This piece bolts a palletising robot's gripper to its gearbox. Heights run up from the tool face, angles from one radius. The gripper side is ISO 9409-1-160-11-M12 with a 100 mm pilot and its pin hole at -15 degrees. The gearbox offers a 124 mm spigot with its face at 33 mm, six M14 threads on 76 mm at 11, 49, 131, 169, 251 and 289 degrees, and an 8 mm dowel 10 mm proud, 50 mm out at 270. Its 26 mm central oil hole must drain through this piece. A fixed ring guards the gearbox's seal, 164 mm across from 41 mm up and 189 mm from 46 mm. The rim takes an M8 calibration tool and shows a zero line at 65 degrees, read at 102 mm radius. Loads are 250 kg, 735 N m tilting at the tool face and 1,140 N m peak torque, under washdown. Yearly need: 800.

Torque passes by friction. Six M14 at about 73 kN each, on dry faces at 38 mm radius, carry 6 x 73 x 0.15 x 38 = 2,500 N m, against 1,140. The heads are sunk 14.5 mm, which puts them 0.5 mm below the pilot's floor and leaves 10.5 mm of steel under them. The 124 mm bore centres the piece. The dowel's slot is longer radially, so it only clocks.

Oil collects in a 26 mm sump, ringed by an O-ring groove, and leaves by an 8 mm way to an M12 plug in the rim, between two tool threads.

A skirt reaches back over the fixed ring with 2 mm of radial gap, a labyrinth that keeps the hose's jet off the seal. The 200 mm rim has four M8 threads, one of them for the calibration tool, and three more holes in the floor take jacking screws.

C45 bar, turned, drilled in a jig, then tapped and reamed, gives threads that survive many gripper changes. The dowel's slot and the zero line are milled. It is blackened.

The part in CadQuery (millimetres):

```python
"""Tool flange."""

import math
import cadquery as cq


def polar(r, angle, centre=(0, 0)):
    return (centre[0] + r * math.cos(math.radians(angle)), centre[1] + r * math.sin(math.radians(angle)))


def circle_of(d, count, start=0):
    return [polar(d / 2, start + 360 * k / count) for k in range(count)]


PLUG_D = 12
PLUG_PITCH = 1.5
PORT_SPOT_D = 22
PORT_TAP = 14
PORT_DRILL = 17
PLATE_TILT = 10
CORD = 2
GROOVE_DEPTH = 1.5
FLANGE_ZERO = 15
FLANGE_D, FLANGE_RIM, FLANGE_SKIRT_D, FLANGE_CONE_TO, FLANGE_TO = 200, 22, 180, 34, 45
TOOL_PILOT_D, TOOL_PILOT_DEPTH, TOOL_PCD, TOOL_TAP, TOOL_DRILL, TOOL_PIN_D, TOOL_PIN_DEPTH = 100, 8, 160, 18, 23, 12, 14
TOOL_PIN, *TOOL_HOLES = circle_of(TOOL_PCD, 12, -FLANGE_ZERO)
RIM_HOLES, RIM_HOLE_Z, RIM_TAP, RIM_DRILL = (60, 150, 240, 330), 13, 12, 15  # four radial M8; a screw protects the last, which takes the calibration tool
DRAIN_Z, DRAIN_FACE, DRAIN_D, DRAIN_DEPTH, SUMP_D, SUMP_FROM, SUMP_RING_D = 24, 86, 8, 75, 26, 18, 32  # oil way
FLANGE_RELIEF_D, FLANGE_RELIEF_FROM, FLANGE_HEAD_Z, FLANGE_HEAD_D = 168, 39, 22.5, 22.5
FLANGE_M = 14
FLANGE_PCD = 76
FLANGE_SCREWS = circle_of(FLANGE_PCD, 3, 11) + circle_of(FLANGE_PCD, 3, 49)  # in three pairs, to match the gearbox's threads
JACK_HOLES = circle_of(84, 3, 75)  # M8, to push the flange off its spigot
FLANGE_DOWEL = (0, -50)
DOWEL_DEPTH = 11
DOWEL_SLOT = (8.05, 10)
MARK_AT, MARK_W, MARK_DEPTH = polar(FLANGE_D / 2, 90 - PLATE_TILT - FLANGE_ZERO), 1.5, 0.8  # the zero line on the rim, at 65 degrees
CARRIER_FACE = 33
CARRIER_D = 124
LEAD = 0.5
REAMING, REAMER_ROOM = 0.25, 2
TAP_DRILL = {4: 3.3, 5: 4.2, 6: 5, 8: 6.8, 12: 10.2, 14: 12}
CLEAR = {4: 4.5, 5: 5.5, 8: 9, 14: 15}


def turned(points):
    """A profile of (radius, height) revolved about z."""
    return cq.Workplane("XZ").polyline(points).close().revolve(360, (0, 0), (0, 1))


def drilled(d, depth, tap=0, tap_depth=0):
    """A drilled hole with its point, up from z = 0; a thread is plain, at its major diameter."""
    tip = [(d / 2, depth), (0, depth + d / 2 * math.tan(math.radians(20))), (0, 0)]
    return turned([(tap / 2, 0), (tap / 2, tap_depth), (d / 2, tap_depth), *tip] if tap else [(d / 2, 0), *tip])


def tapped(m, tap_depth, depth):
    return drilled(TAP_DRILL[m], depth, m, tap_depth)


def reamed(d, depth):
    return drilled(d - REAMING, depth + REAMER_ROOM, d, depth)


def oil_port():
    """Spot face and M12 x 1.5 for a DIN 908 plug."""
    spot = cq.Workplane("XY").circle(PORT_SPOT_D / 2).extrude(-20)
    return spot.union(drilled(PLUG_D - PLUG_PITCH, PORT_DRILL, PLUG_D, PORT_TAP))


def radial(tool, r, angle, z):
    """The tool at radius r and height z, its own z pointing to the flange's axis."""
    x, y = polar(1, angle)
    plane = cq.Plane(origin=(r * x, r * y, z), xDir=(0, 0, 1), normal=(-x, -y, 0))
    return cq.Workplane(obj=tool.val().moved(plane.location))


FLANGE_OUTSIDE = [(FLANGE_D / 2 - 1, 0), (FLANGE_D / 2, 1), (FLANGE_D / 2, FLANGE_RIM), (FLANGE_SKIRT_D / 2, FLANGE_CONE_TO), (FLANGE_SKIRT_D / 2, FLANGE_TO - 1), (FLANGE_SKIRT_D / 2 - 1, FLANGE_TO)]
FLANGE_BACK = [(FLANGE_RELIEF_D / 2 + LEAD, FLANGE_TO), (FLANGE_RELIEF_D / 2, FLANGE_TO - LEAD), (FLANGE_RELIEF_D / 2, FLANGE_RELIEF_FROM), (CARRIER_D / 2 + LEAD, FLANGE_RELIEF_FROM),
               (CARRIER_D / 2, FLANGE_RELIEF_FROM - LEAD), (CARRIER_D / 2, CARRIER_FACE), (SUMP_RING_D / 2 + CORD, CARRIER_FACE), (SUMP_RING_D / 2 + CORD, CARRIER_FACE - GROOVE_DEPTH),
               (SUMP_D / 2, CARRIER_FACE - GROOVE_DEPTH), (SUMP_D / 2, SUMP_FROM), (0, SUMP_FROM)]
FLANGE_FRONT = [(TOOL_PILOT_D / 2 + 1, 0), (TOOL_PILOT_D / 2, 1), (TOOL_PILOT_D / 2, TOOL_PILOT_DEPTH), (0, TOOL_PILOT_DEPTH)]

flange = turned(FLANGE_OUTSIDE + FLANGE_BACK + FLANGE_FRONT[::-1])

tool_thread = tapped(12, TOOL_TAP, TOOL_DRILL).val()
flange = flange.cut(cq.Workplane("XY").pushPoints(TOOL_HOLES).eachpoint(lambda loc: tool_thread.moved(loc)))
flange = flange.cut(reamed(TOOL_PIN_D, TOOL_PIN_DEPTH).translate((*TOOL_PIN, 0)))

flange = (
    flange.copyWorkplane(cq.Workplane("XY", origin=(0, 0, TOOL_PILOT_DEPTH)))
    .pushPoints(FLANGE_SCREWS)
    .circle(FLANGE_HEAD_D / 2)
    .cutBlind(FLANGE_HEAD_Z - TOOL_PILOT_DEPTH)
    .pushPoints(FLANGE_SCREWS)
    .circle(CLEAR[FLANGE_M] / 2)
    .cutThruAll()
    .pushPoints(JACK_HOLES)
    .circle(4)
    .cutThruAll()
)

# the spigot centres, the dowel only clocks
flange = flange.cut(
    cq.Workplane("XY", origin=(*FLANGE_DOWEL, CARRIER_FACE))
    .slot2D(*DOWEL_SLOT[::-1], 90)
    .extrude(-DOWEL_DEPTH)
)

for a in RIM_HOLES:
    flange = flange.cut(radial(tapped(8, RIM_TAP, RIM_DRILL), FLANGE_D / 2, a, RIM_HOLE_Z))

for tool in (oil_port(), drilled(DRAIN_D, DRAIN_DEPTH)):
    flange = flange.cut(radial(tool, DRAIN_FACE, 90, DRAIN_Z))

flange = flange.cut(
    cq.Workplane("XY", origin=(*MARK_AT, 0))
    .box(MARK_W, 2 * MARK_DEPTH, FLANGE_CONE_TO, centered=(True, True, False))
)

result = flange
```
